This is the turning half of a camera gimbal's pan motor. It hangs under a fixed cup. Datum: the pan axis and the cup's top face, z downward; x toward the arm.
- Cup: 50 mm across with a 45.8 mm bore, down to z = 12.5. A tooth on its rim, 1 mm wide at radius 23.7, spans 12° between its end centres and reaches z = 14.3. It must stop the housing at 155° each way from straight opposite the arm.
- Two bearings, 10 x 19 x 5 mm, from z = 4 and z = 11; stator with a 22 mm bore, z = 5.2 to 10.2.
- Arm: 22 x 10 mm with 1 mm chamfers along its edges, lying on z = 16, with M2.5 screws at x = 12.5 and 19, y = ±7.
- Driver board: M2 at (2.5, ±18). Motor leads pass at (11, -13.6).
- Round cap with an M48 x 0.5 thread, rim at z = 29.5.
- Carries 57 N downward in a landing, 0.15 N·m.
- 200 a year.

Bearing seats, stator stem and cap thread must share one axis, so the housing is turned from 6061-T6. The stop track, arm window and holes are milled after.

A 4 mm web from z = 12 to 16 ties it together: stem above, room for arm and board below. The stem holds the stator outside and the upper bearing inside, with about 1.5 mm of wall; the lower bearing sits mostly in the web. A rib between the bearings rests on the lower one, which takes the hanging weight.

The tooth runs in a track 1.5 mm wide in the web's upper side. The track's floor at z = 14.7 clears the tooth by 0.4 mm and leaves 1.3 mm of web. Its end centres are 320.8° apart, which gives 155° each way and leaves solid metal on the arm's side.

The arm's window is 0.1 mm larger on each side. Its corners are milled to a 1 mm radius, with a 2 mm cutter, so that the arm lies flat: a 1.5 mm radius would catch the arm's chamfered edges at the web and hold the arm 0.05 mm off it. The can is 51 mm across, with 1.5 mm of wall behind the thread.

The part in build123d (millimetres):

```python
"""Pan housing."""

import math
from build123d import *

LEAD_IN = 0.4
GLUE_GAP = 0.05
BEARING_PRESS = 0.01
LINE_W, LINE_DEPTH = 0.8, 0.4  # turned lines round the motor cans
CUP_BORE = 45.8
CAN_D, CAN_FROM, CAN_WEB, CAN_TO, CAN_BORE, CAN_LINE, PAN_LINE, CAN_STEM = 51, 13, (12, 16), 29.5, 47.5, 15.2, 22, 22
STOP_R = 23.7
TOOTH_W = 1
TOOTH_SWEEP = 12
TRACK_W = 1.5
TRACK_TO = 14.7
TRAVEL = {"pan": 155, "roll": 90, "tilt": 130}  # each way, to the track's ends; the controller keeps 5 degrees inside them
LID_SPIGOT = 3.2
LID_THREAD = 48
LID_RELIEF = 1
GIMBAL_STATOR = (40, 5.2, 5)
GIMBAL_BEARING, GIMBAL_BEARING_Z = (10, 19, 5), (4, 11)
BAR_W = 22
BAR_T = 10
BAR_PLAY = 0.1
TAB_HOLES = [(x, y) for x in (12.5, 19) for y in (-7, 7)]
ARM_WINDOW_FROM = 19.5
DRIVER_HOLES, PHASE_HOLE, PHASE_D = [(2.5, -18), (2.5, 18)], (11, -13.6), 5.5
DOWN = (Align.CENTER, Align.CENTER, Align.MAX)
CUT = Mode.SUBTRACT


def broken(corners):
    """An outline from corners (r, z), or (r, z, chamfer)."""
    points = []
    for before, here, after in zip(corners[-1:] + corners, corners, corners[1:] + corners[:1]):
        p = Vector(here[:2])
        points += [p + (Vector(q[:2]) - p).normalized() * here[2] for q in (before, after)] if len(here) > 2 else [p]
    return [(p.X, p.Y) for p in points]


def half_section(corners):
    with BuildSketch(Plane.XZ) as section:
        Polygon(*broken(corners), align=None)
    return section.sketch


def line_round(r, z):
    """The corners of a fine turned groove."""
    return [(r, z), (r - LINE_DEPTH, z), (r - LINE_DEPTH, z + LINE_W), (r, z + LINE_W)]


def drilled(d, depth):
    """A hole toward -z from each of the current locations."""
    Cylinder(d / 2, depth, align=DOWN, mode=CUT)


def stop_arc(middle, sweep_angle, width):
    with BuildSketch() as arc:
        SlotArc(Edge.make_circle(STOP_R, start_angle=-sweep_angle / 2, end_angle=sweep_angle / 2).rotate(Axis.Z, middle), width)
    return arc.sketch


def track_sweep(axis):
    """Between the centres of a track's round ends."""
    return 2 * TRAVEL[axis] + TOOTH_SWEEP - math.degrees((TRACK_W - TOOTH_W) / STOP_R)


HOUSINGS = {"pan": (180, PAN_LINE), "roll": (270, CAN_LINE), "tilt": (180, CAN_LINE)}  # the middle of each one's track, and its turned line


def joint_housing_section(axis):
    seat, (low, high) = (GIMBAL_BEARING[1] - BEARING_PRESS) / 2, GIMBAL_BEARING_Z
    stem, outer, shoulder = CAN_STEM / 2 - GLUE_GAP, CAN_D / 2, GIMBAL_STATOR[1] + GIMBAL_STATOR[2]
    return [(seat, low, 0.3), (stem, low, 0.3), (stem, shoulder), (stem + 1.5, shoulder), (stem + 1.5, CAN_WEB[0]), (CUP_BORE / 2 - 0.7, CAN_WEB[0]),
            (CUP_BORE / 2 - 0.7, CAN_FROM), (outer, CAN_FROM, LEAD_IN),
            *line_round(outer, HOUSINGS[axis][1]), (outer, CAN_TO, LEAD_IN), (CAN_BORE / 2, CAN_TO, LEAD_IN), (CAN_BORE / 2, CAN_WEB[1]),
            (seat, CAN_WEB[1], 0.3), (seat, high), (seat - 0.8, high), (seat - 0.8, low + GIMBAL_BEARING[2]), (seat, low + GIMBAL_BEARING[2])]


axis = "pan"

with BuildPart() as housing:
    revolve(half_section(joint_housing_section(axis)), Axis.Z)
    extrude(stop_arc(HOUSINGS[axis][0], track_sweep(axis), TRACK_W).moved(Pos(0, 0, CAN_FROM)), TRACK_TO - CAN_FROM, dir=(0, 0, 1), mode=CUT)
    with Locations((0, 0, CAN_TO)):
        drilled(LID_THREAD, LID_SPIGOT + LID_RELIEF)
    with BuildSketch(Plane.YZ.offset(ARM_WINDOW_FROM)):
        with Locations((0, CAN_WEB[1])):
            RectangleRounded(BAR_W + 2 * BAR_PLAY, BAR_T + BAR_PLAY, 1, align=(Align.CENTER, Align.MIN))  # its corners clear the arm's 1 mm chamfers
    extrude(amount=CAN_D, mode=CUT)
    for spots, d in ((TAB_HOLES, 2.5), (DRIVER_HOLES, 2), ([PHASE_HOLE], PHASE_D)):
        with Locations(*[(x, y, CAN_WEB[1]) for x, y in spots]):
            drilled(d, CAN_WEB[1] - CAN_WEB[0])

result = housing.part
```
